A crane's carriage is made of two steel channels, 220 mm high with 77 mm flanges, standing back to back with a 22 mm slot between them, so it is 176 mm wide. A pin through both webs, 140 mm above the underside, lifts them with 9 kN each, off their line of twist, and this tries to spread their lower flanges with up to 3 kN. Something has to hold the undersides together below each pin, 600 places a year, while the slot stays open above for the plate that reaches down from the bogie and carries the pin.

Only the underside is free, so the tie is a flat plate laid across both lower flanges, under the pin. It works in tension. At 180 mm along the carriage and 5 mm thick it has 900 mm² of section, and 3 kN puts little more than 3 MPa in it. Strength isn't the issue; the length serves to hold a good stretch of both channels to either side of the pin.

Across the carriage it measures 160 mm, 8 mm less than the flanges on each side. That ledge takes a fillet weld laid from below, and nothing sticks out past the channels.

It needs no holes or bends, so it is laser cut from S235 and painted with the carriage after welding.

The part in OpenSCAD (millimetres):

```openscad
// Tie plate.

$fn = 96;

TIE_PLATE_L = 180;
TIE_PLATE_W = 160;
TIE_PLATE_T = 5;

length = TIE_PLATE_W;
width = TIE_PLATE_L;
t = TIE_PLATE_T;

translate([-length / 2, -width / 2, 0])
    cube([length, width, t]);
```
